Design the seat for a drone battery that is lowered blind down a tube. The battery is 74 mm in diameter, 225 mm long and 2.15 kg, and lands at up to 3 g. A groove 4.9 mm wide and 2.45 mm deep runs down its side at 0° and must end up there, because its socket meets a plug. A guide some 220 mm above the seat has a like rib, and has turned the battery to within 1.5° by the time it arrives.

The seat stands on a shelf, our height zero. The shelf has a 68 mm bore and four M3 threads at radius 42 mm, at 0, 90, 180 and 270°. The wall round it is 92.8 mm in bore. A 40 mm fan, 20 mm thick with screws on a 32 mm square, hangs below and blows up through the battery's middle. A foam ring, 52 to 70 mm in diameter and open for 36 mm at 0°, lies under the battery.

At 135° a cable duct 10 mm wide, from radius 37.7 to 42.4 mm, ends 0.5 mm above the shelf and needs locating. Its cable runs on down through a notch in the shelf, 22 mm wide and out to radius 44.5 mm, and needs a free way there. 120 a year; −10 to 60 °C.

The seat has to centre and turn the battery, carry the foam that cushions it, hold a fan and locate a duct. At 120 a year one sintered PA12 piece does all that without a mould or loose brackets.

The cup is 25 mm high with a 74.9 mm bore, so the battery has 0.45 mm of play all round. Eight thin fins flare from its rim to 92 mm across and steer a battery that arrives off centre. A pointed rib, 4 mm wide, enters the groove and sets the angle. Its point catches a groove that is up to 2° off, so it relies on the guide above for the rest.

The floor is 3 mm thick. At 3 g it takes 63 N, mostly through the foam ring close to the edge of the shelf's bore. A 38 mm eye passes the air. A square boss reaches 3 mm down into the shelf's bore, so the fan's tapping screws reach 5 mm into 6 mm of nylon.

Four 2 mm ears take the M3 screws. A slot 10.6 mm wide holds the foot of the duct with 0.3 mm a side.

The part in CadQuery (millimetres):

```python
"""Battery cradle. The cup that the battery stands in, over the fan. Fins lead the battery in; the rib turns its socket under the plug."""

import cadquery as cq

COUPLING_BORE_R = 46.4
BATTERY_R = 37
CRADLE_FLOOR = 3
CRADLE_H = 25
CRADLE_SCREW_R = 42
BATTERY_PLAY, BATTERY_KEY = 0.45, (4, 2)  # the rib that runs in the battery's groove: width and height
FAN_W = 40
FAN_EYE = 38
FAN_PITCH = 32
FAN_BOSS = 3
FAN_HOLES = [(x * FAN_PITCH / 2, y * FAN_PITCH / 2) for x, y in ((1, 1), (-1, 1), (-1, -1), (1, -1))]
HARNESS_AZ = 135
DUCT_W = 10
DUCT_FACE = 37.7
DUCT_PLAY = 0.3
CLEAR = {2.2: 2.5, 2.5: 2.9, 2.9: 3.3, 3: 3.4, 4: 4.5, 5: 5.5}
PILOT = {2.2: 1.7, 2.9: 2.3}

CUP_R = BATTERY_R + BATTERY_PLAY
CRADLE_FIN = [(CUP_R + 1, CRADLE_H - 12), (COUPLING_BORE_R - 0.4, CRADLE_H - 4), (COUPLING_BORE_R - 0.4, CRADLE_H + 14), (COUPLING_BORE_R - 1.6, CRADLE_H + 14), (CUP_R + 1, CRADLE_H)]


def key_rib(foot, top):
    """A pointed rib for the battery's groove."""
    side = BATTERY_KEY[0] / 2
    return (
        cq.Workplane("YZ")
        .workplane(offset=BATTERY_R - BATTERY_KEY[1])
        .polyline([(-side, foot), (side, foot), (side, top - 3), (0.5, top), (-0.5, top), (-side, top - 3)])
        .close()
        .extrude(BATTERY_KEY[1] + 1)
    )


cradle = (
    cq.Workplane("XZ")
    .polyline([
        (0, 0),
        (BATTERY_R + 2, 0),
        (BATTERY_R + 2, CRADLE_H),
        (CUP_R + 1, CRADLE_H),
        (CUP_R, CRADLE_H - 1),
        (CUP_R, CRADLE_FLOOR),
        (0, CRADLE_FLOOR),
    ])
    .close()
    .revolve(360, (0, 0, 0), (0, 1, 0))
)

lugs = (
    cq.Workplane("XY")
    .polarArray(CRADLE_SCREW_R - 1.5, 0, 360, 4)
    .slot2D(3 + 7.6, 7.6)
    .polarArray(CRADLE_SCREW_R, 0, 360, 4)
    .circle(CLEAR[3] / 2)
    .extrude(2)
)
cradle = cradle.union(lugs)

fin = cq.Workplane("XZ").polyline(CRADLE_FIN).close().extrude(0.8, both=True)
for azimuth in range(0, 360, 45):
    cradle = cradle.union(fin.rotate((0, 0, 0), (0, 0, 1), azimuth + 22.5))

cradle = cradle.union(key_rib(CRADLE_FLOOR, CRADLE_H - 3))

fan_boss = cq.Workplane("XY").rect(FAN_W + 2, FAN_W + 2).extrude(-FAN_BOSS).edges("|Z").fillet(5)
cradle = cradle.union(fan_boss)

fan_cuts = (
    cq.Workplane("XY", origin=(0, 0, -2 * CRADLE_FLOOR))
    .circle(FAN_EYE / 2)
    .pushPoints(FAN_HOLES)
    .circle(PILOT[2.9] / 2)
    .extrude(4 * CRADLE_FLOOR)
)
cradle = cradle.cut(fan_cuts)

# holds the foot of the harness duct
duct_foot = (
    cq.Workplane("XY")
    .box(10, DUCT_W + 2 * DUCT_PLAY, CRADLE_H, centered=(False, True, False))
    .translate((DUCT_FACE - DUCT_PLAY, 0, 0))
    .rotate((0, 0, 0), (0, 0, 1), HARNESS_AZ)
)
duct_slot = (
    cq.Workplane("XY")
    .box(4, DUCT_W + 2 * DUCT_PLAY, CRADLE_H, centered=(False, True, False))
    .translate((BATTERY_R - 2, 0, CRADLE_FLOOR))
    .rotate((0, 0, 0), (0, 0, 1), HARNESS_AZ)
)
cradle = cradle.cut(duct_foot).cut(duct_slot)

result = cradle
```
